- Sits above the controls of a power source. It shades the ammeter from lamps straight overhead, and covers the bare strip above the control plate.
- Datum: middle of the panel's lower edge; v runs up the panel, which leans back 8°.
- Control plate: ends at v = 117.5, 1 mm thick. The panel itself ends at v = 149, where it bends back under the case's 1.5 mm top sheet.
- Ammeter: from v = 74 to 100, its face 3 mm in front of the panel.
- Trim posts stand at both sides, 275 mm apart.
- The panel is 1.5 mm sheet, with holes for 4.2 × 9.5 tapping screws from inside, 100 mm either side of the middle at v = 131.
- Dusty workshops; 24 a year.

How far it stands out is set by the shade. On a panel leaning 8°, light from straight above drops 7.1 mm for each millimetre it moves inward. The brow stands 13 mm out, 10 more than the ammeter's face, and its lower front edge is at v = 124. Its shadow therefore reaches down to about v = 53 and covers the whole ammeter.

It runs from v = 118 to 149, which hides the strip between control plate and case top. It is 274.4 mm long, so there is 0.3 mm of play at each post. Sintering holds only about ±0.3%, or 0.8 mm on this length, which is more than both gaps together. A brow that comes out long is therefore sanded at its ends to 274.4 mm before it is painted.

Sintered PA12, then painted, suits such a small number and needs no mould. The back is hollowed 10 mm deep between the screws, leaving a 3 mm front wall. The ends stay solid round two pilot holes, also 10 mm deep, so the 8 mm of screw that passes the sheet never reaches the face. The top front edge has a 4 mm chamfer.

The part in CadQuery (millimetres):

```python
"""Brow."""

import cadquery as cq

TAPPING = {2.9: (5.5, 2.4, 2.2), 4.2: (8, 3.5, 3.2)}  # pan head, its height, pilot hole
SOURCE_W = 315
BEZEL_W = 20
BROW_H = 30
BROW_DEPTH = 13
BEZEL_X = SOURCE_W / 2 - BEZEL_W
BROW_SCREWS_X = 100
FASCIA_H = 118
PILOT = TAPPING[4.2][2]


def brow_screw_spots():
    return [(side * BROW_SCREWS_X, FASCIA_H + BROW_H / 2 - 2) for side in (-1, 1)]


def make_brow():
    top = FASCIA_H + BROW_H + 1
    profile = [
        (FASCIA_H, 0),
        (top, 0),
        (top, BROW_DEPTH - 4),
        (top - 4, BROW_DEPTH),
        (FASCIA_H + 6, BROW_DEPTH),
    ]
    pocket_y = (FASCIA_H + 7, top - 5)
    return (
        cq.Workplane("YZ")
        .polyline(profile)
        .close()
        .extrude(BEZEL_X - 0.3, both=True)
        .copyWorkplane(cq.Workplane("XY"))
        .pushPoints([(0, sum(pocket_y) / 2)])
        .rect(2 * (BROW_SCREWS_X - 10), pocket_y[1] - pocket_y[0])
        .cutBlind(BROW_DEPTH - 3)
        .copyWorkplane(cq.Workplane("XY"))
        .pushPoints(brow_screw_spots())
        .circle((PILOT + 0.3) / 2)
        .cutBlind(BROW_DEPTH - 3)
    )


result = make_brow()
```
